A belly-landing drone has a pusher propeller whose blades fold aft. This part touches the grass first when the tail is low.

Positions are y aft from the nose and z from the parting plane of the shells.
- Outer skin on the centre line: z -23 at y 492, -15 at y 553.
- A plywood former has its aft face at y 526.75, and the motor bulkhead its front face at y 551. Both stand on the inside of the skin. Between them the skin has a slot 4.2 mm wide.
- At 10 degrees nose up, the folded blades must clear the ground. Their low points, in whatever position the propeller stops, are about z -11 at y 666, -6 at y 696 and +10 at y 754.
- The belly ahead reaches z -42 and should touch first in a level landing.
- Nothing may pass y 555.
- Load: 175 N upward at y 548, with sliding on turf.
- Quantity: 10 a year.

At 10 degrees the ground rises 26 mm between y 548 and the blades at y 696, so the sole must lie below z -32 even on ground that doesn't yield. Turf yields, so I put it at z -38. That leaves about 6 mm for sinking, and stays 4 mm above the belly's z -42.

It is one piece of powder-printed PA12, since its foot must fit the curved skin. The blade is 4.4 mm thick. It slopes down at about 24 degrees from the front, so that turf slides under it, and its lower corners are rounded. Between the roundings the sole is flat from y 527 to 548. Firm turf bears only about 0.5 MPa, and on the blade's bare edge 175 N give 1.9 MPa even with the whole flat down. A bare blade therefore cuts in until its foot or the propeller blades stop it, and misses the clearance at 10 degrees.

So a runner 20 mm wide and 3 mm thick follows the lower edge. At 10 degrees its heel sinks about 3 mm, until 17.5 mm of its length, or 350 mm², carry the 175 N. Then 2 to 3 mm remain under the propeller blades. Much softer turf still lets them touch. The runner stands out 7.8 mm on each side of the blade, where 0.5 MPa bends it with about 10 MPa, which the nylon bears.

The foot is 20 mm wide, 61 mm long and 1 mm thick, and is glued to the outside of the skin. It reaches under both former and bulkhead, so their edges take the upward load through the skin. A 4 mm tongue passes through the slot and stands between the two, where it holds the skid against drag and side knocks.

The part in CadQuery (millimetres):

```python
"""Tail skid."""

import math
import cadquery as cq

BOND = 0.1  # glue line
BODY_STEP = 40
BODY_ROWS = [
    (0, 554, 71, 41, 0.40, 0.46),
    (32, 554, 66, 39, 0.39, 0.46),
    (108, 554, 53, 31, 0.38, 0.43),
    (176, 554, 40, 23, 0.34, 0.38),
    (220, 554, 32, 18, 0.30, 0.33),
    (246, 557, 28, 16, 0.28, 0.31),
    (266, 564, 26, 15, 0.28, 0.31),
]
FOIL_CROWN, FOIL_TAPER, FOIL_STEPS = 0.26, 0.55, 20  # the section's thickness
TAIL_Y = BODY_ROWS[0][1]
TAIL_HALF, TAIL_DOWN = 100, 15  # motor fairing
EDGE_HALF = 0.4  # half of the trailing edge's thickness
SHELL_PAST = 20
PLY = 1.5
TAIL_FORMER_Y = 526
SKID_T = 1
TAIL_SKID_Y, TAIL_SKID_Z, TAIL_SKID_T, TAIL_SKID_FOOT, TAIL_SKID_SUNK = (492, 553), -38, 4, 20, 8  # in the lee of the belly, it keeps the motor and the folded blades off firm turf to 10 degrees nose up
RUNNER_Y, RUNNER_T = 526, 3  # where the slope meets the flat sole; the runner is as wide as the foot, so that turf bears it
BULKHEAD_T = 2
BULKHEAD_Y = TAIL_Y - 1  # its aft face


def between(rows, at):
    """The row at a place, on curves that run through the rows (place, sizes ...) without overshoot."""
    def rate(i):
        chords = [[(v - u) / (b[0] - a[0]) for u, v in zip(a, b)] for a, b in zip(rows[max(i - 1, 0):i + 1], rows[max(i, 1):i + 2])]
        return [(p + q) / 2 if p * q > 0 else 0 for p, q in zip(chords[0], chords[-1])]
    k = max(i for i in range(len(rows) - 1) if i == 0 or rows[i][0] <= at)
    h = rows[k + 1][0] - rows[k][0]
    t = (at - rows[k][0]) / h
    return [(1 + 2 * t) * (1 - t) ** 2 * a + t * (1 - t) ** 2 * h * p + t * t * (3 - 2 * t) * b + t * t * (t - 1) * h * q
            for a, b, p, q in zip(rows[k], rows[k + 1], rate(k), rate(k + 1))]


def row(x):
    rows = [(k * BODY_STEP, *BODY_ROWS[abs(k)]) for k in range(-1, len(BODY_ROWS))]
    return between(rows, abs(x))[1:]


def foil(t, high, crown, end=EDGE_HALF):
    """Height of one side of a section at t, the root of the chord fraction: high at the crown, end at the tail."""
    shift = crown * (1 - FOIL_CROWN) / (FOIL_CROWN * (1 - crown))
    shape = lambda r: r * (1 - r * r) * (1 - FOIL_TAPER * r * r)
    return (high - end * crown ** 5) * shape(t / math.sqrt(t * t + shift * (1 - t * t))) / shape(math.sqrt(FOIL_CROWN)) + end * t ** 10


def spot(x, t):
    """A point of the belly's skin."""
    nose, tail, _, belly, _, belly_crown = row(x)
    fairing = math.cos(math.pi / 2 * min(abs(x) / TAIL_HALF, 1)) ** 2
    return cq.Vector(x, nose + (tail - nose) * t * t, -foil(t, belly, belly_crown, EDGE_HALF + (TAIL_DOWN - EDGE_HALF) * fairing))


def outward(x, t):
    along, across = spot(x, t + 1e-4) - spot(x, t - 1e-4), spot(x + 0.01, t) - spot(x - 0.01, t)
    return along.cross(across).normalized()


def under(x, t, wall):
    """The point of the section at x that lies a wall's thickness under the skin."""
    n = outward(x, t)
    return spot(x, t) - cq.Vector(0, n.y, n.z) * (wall / (n.y ** 2 + n.z ** 2))


def skin_z(x, y):
    nose, tail = row(x)[:2]
    return spot(x, math.sqrt(max(y - nose, 0) / (tail - nose))).z


def section(x, wall, past, skirt):
    points = [under(x, k / FOIL_STEPS, wall) for k in range(FOIL_STEPS + 1)]
    ways = [(under(x, t + 1e-3, wall) - under(x, t - 1e-3, wall)) * (1 / (2e-3 * FOIL_STEPS)) for t in (0, 1)]
    nose, tail = points[0], points[-1]
    end = tail + ways[1].normalized() * past
    return (
        cq.Workplane("YZ", origin=(x, 0, 0))
        .spline(
            [(p.y, p.z) for p in points],
            tangents=[(w.y, w.z) for w in ways],
            parameters=list(range(FOIL_STEPS + 1)),
            scale=False,
        )
        .lineTo(end.y, end.z)
        .lineTo(end.y + (skirt - end.z) / 10, skirt)
        .lineTo(nose.y - skirt / 10, skirt)
        .close()
        .val()
    )


def body_skin(wall=0.0, past=SHELL_PAST, skirt=40):
    """All that lies a wall's thickness inside the belly's skin."""
    return cq.Solid.makeLoft([section(x, wall, past, skirt) for x in range(-TAIL_HALF, TAIL_HALF + 1, 10)])


def belly_slot(y0, y1, width, top, depth):
    """A round-cornered block on the centre line, for the foot and for the tongue."""
    return (
        cq.Workplane("XY", origin=(0, (y0 + y1) / 2, top))
        .rect(width, y1 - y0)
        .extrude(-depth)
        .edges("|Z")
        .fillet(1.6)
    )


def plate(points, width):
    """A side view, extruded evenly about the centre line."""
    return cq.Workplane("YZ", origin=(-width / 2, 0, 0)).polyline(points).close().extrude(width)


front, rear = TAIL_SKID_Y
foot = belly_slot(front, rear, TAIL_SKID_FOOT, 0, 60).intersect(body_skin(-BOND - SKID_T))

toe = skin_z(0, front + 2) - SKID_T / 2
outline = [(front + 2, 0), (front + 2, toe), (RUNNER_Y, TAIL_SKID_Z), (rear - 1, TAIL_SKID_Z), (rear - 1, 0)]
blade = plate(outline, TAIL_SKID_T + 0.4).edges("|X").edges("<Z").fillet(4)

# all that lies above the runner
above = [(front + 2, 1), (front + 2, toe + RUNNER_T), (RUNNER_Y, TAIL_SKID_Z + RUNNER_T), (rear, TAIL_SKID_Z + RUNNER_T), (rear, 1)]
# runner along the blade's lower edge
runner = plate(outline, TAIL_SKID_FOOT).edges("|X").edges("<Z").fillet(4).cut(plate(above, 2 * TAIL_SKID_FOOT))

tongue = (
    belly_slot(
        TAIL_FORMER_Y + PLY / 2 + BOND,
        BULKHEAD_Y - BULKHEAD_T - BOND,
        TAIL_SKID_T,
        skin_z(0, rear) + TAIL_SKID_SUNK,
        2 * TAIL_SKID_SUNK,
    )
    .faces(">Z")
    .edges()
    .chamfer(0.6)
)

result = foot.union(blade).union(runner).cut(body_skin(-BOND)).union(tongue)
```
